- Iron ring under one row of eight magnets in a servo motor; three rings, 20 mm long each, sit end to end on the shaft.
- Shaft seat: 48.05 mm, solid steel.
- Magnets: inner radius 42.03 mm, 38° wide, 1.6 mm thick at their edges, one every 45°. They are glued on and need locating.
- The stator has twelve teeth, so cogging repeats every 15°. The three rows should cancel it, with one ring design for all.
- A fixture with fixed pins sets each ring's angle while it is fitted hot.
- Balancing putty needs a place at both ends of the rotor.
- Peak torque is 28.7 N·m over the three rings, up to 3000 rpm.
- 30,000 rings a year.

Three rows cancel a 15° cogging period if each is turned 5° from the last. Nine holes at 40° against eight poles at 45° do that with one part: pin the ring one hole further on and its magnets shift by 5°. The same 6 mm holes, at R34, take the balancing putty.

Holes, ribs and outline all run straight through, which suits pressing and sintering; only the bore is ground. Eight ribs, 4.9 mm wide and 0.8 mm high, locate the magnets with about 0.1 mm each side and stay below their edges.

The bore is 48 mm, 0.05 mm under the shaft. That presses with roughly 50 MPa, and 50 x 3,016 mm² x 0.12 x 24 mm gives over 400 N·m per ring, against under 10 needed. No key is required. The bore's ends are chamfered by 0.5 mm to start the ring on the shaft.

The part in OpenSCAD (millimetres):

```openscad
// Rotor core. One of three like rings, each under a row of magnets.

$fn = 192;

LEAD_IN = 0.5;
STACK_L = 60;
CORE_SEAT_D = 48;
CORE_D = 84;
CORE_HOLE = 6;
CORE_HOLE_R = 34;
CORE_RIB = [4.9, 0.8];
CORE_RIB_R = 0.3;
POLES = 8;
MAGNET_ROWS = 3;
SKEW = 5;
eps = 0.01;

MAGNET_L = STACK_L / MAGNET_ROWS;
CORE_HOLE_PITCH = 360 / POLES - SKEW;  // nine holes to eight poles: a ring that is pinned one hole further on staggers its row of magnets
CORE_HOLES = round(360 / CORE_HOLE_PITCH);

module core_outline() {
    circle(d = CORE_D);
    for (k = [0 : POLES - 1])
        rotate((k + 0.5) * 360 / POLES)
            translate([CORE_D / 2, 0])
                offset(r = CORE_RIB_R)
                    square([2 * CORE_RIB[1] - 2 * CORE_RIB_R, CORE_RIB[0] - 2 * CORE_RIB_R], center = true);
}

// Bore with a lead-in at each end
module core_seat() {
    r = CORE_SEAT_D / 2;
    rotate_extrude()
        polygon([
            [0, -eps],
            [r + LEAD_IN + eps, -eps],
            [r, LEAD_IN],
            [r, MAGNET_L - LEAD_IN],
            [r + LEAD_IN + eps, MAGNET_L + eps],
            [0, MAGNET_L + eps]
        ]);
}

module core() {
    difference() {
        linear_extrude(height = MAGNET_L)
            core_outline();
        core_seat();
        for (k = [0 : CORE_HOLES - 1])
            rotate(CORE_HOLE_PITCH * k)
                translate([CORE_HOLE_R, 0, -eps])
                    cylinder(d = CORE_HOLE, h = MAGNET_L + 2 * eps);
    }
}

core();
```
